- Job: holds the clip of a high-pressure hose above a robot's deck, so that the hose can't sag into moving parts.
- Datum: the deck's flat top, of 2 mm stainless steel; heights above it.
- Hose: 11 mm across, its centre 24 mm high, running fore and aft and sloping down 20 degrees toward the front.
- Clip: a bought P-clip. Its tab is 2 mm thick and stands upright beside the hose, with an M4 x 8 screw 10.8 mm high that goes in sideways.
- Load: a tug of 100 N on the hose, in any direction.
- The deck is the lid of a sealed box, so nothing may leak through it.
- Water jets, mud and detergent; one per robot, 150 a year.

A screw through the deck would need a seal, so the post is welded on instead. 304 matches the deck and doesn't rust.

It is a small upright plate, laser-cut from 6 mm sheet. Through the 2 mm tab, the M4 x 8 screw has 6 mm left, which fills the tapped hole and ends flush.

The foot is 22 mm long and the sides taper to a rounded top, 17 mm above the deck. At the screw's height nearly 6 mm of metal remains on each side of the thread.

The worst tug is sideways, across the thin plate: 100 N at 24 mm is 2.4 N m. On a 22 x 6 mm foot that makes 18 MPa, so the weld is lightly loaded. The clip turns on its screw to follow the hose's slope, so the post itself can stand square.

CAD program (CadQuery, mm):

```python
"""Hose post. Welded on the deck. Drawn lying flat about the screw of the hose's clip, 10.8 above the deck: x runs forward, y up, and z away from the clip's tab"""

from math import cos, radians, sin
import cadquery as cq

REAR_DECK = 160
LUG_T = 6
HOSE_CLIP = (-112, -66, 184)
HOSE_SLOPE = 20
CLIP_DROP = 14


def polar(r, angle, centre=(0, 0)):
    return centre[0] + r * cos(radians(angle)), centre[1] + r * sin(radians(angle))


CLIP_SCREW = polar(CLIP_DROP, -90 - HOSE_SLOPE, (HOSE_CLIP[0], HOSE_CLIP[2]))

low = REAR_DECK - CLIP_SCREW[1]
result = (
    cq.Workplane("XY")
    .polyline([(-11, low), (11, low), (6, 6), (-6, 6)])
    .close()
    .extrude(LUG_T)
    .edges("|Z")
    .edges(">Y")
    .fillet(5)
    .faces(">Z")
    .workplane(origin=(0, 0, 0))
    .hole(4)
)
```
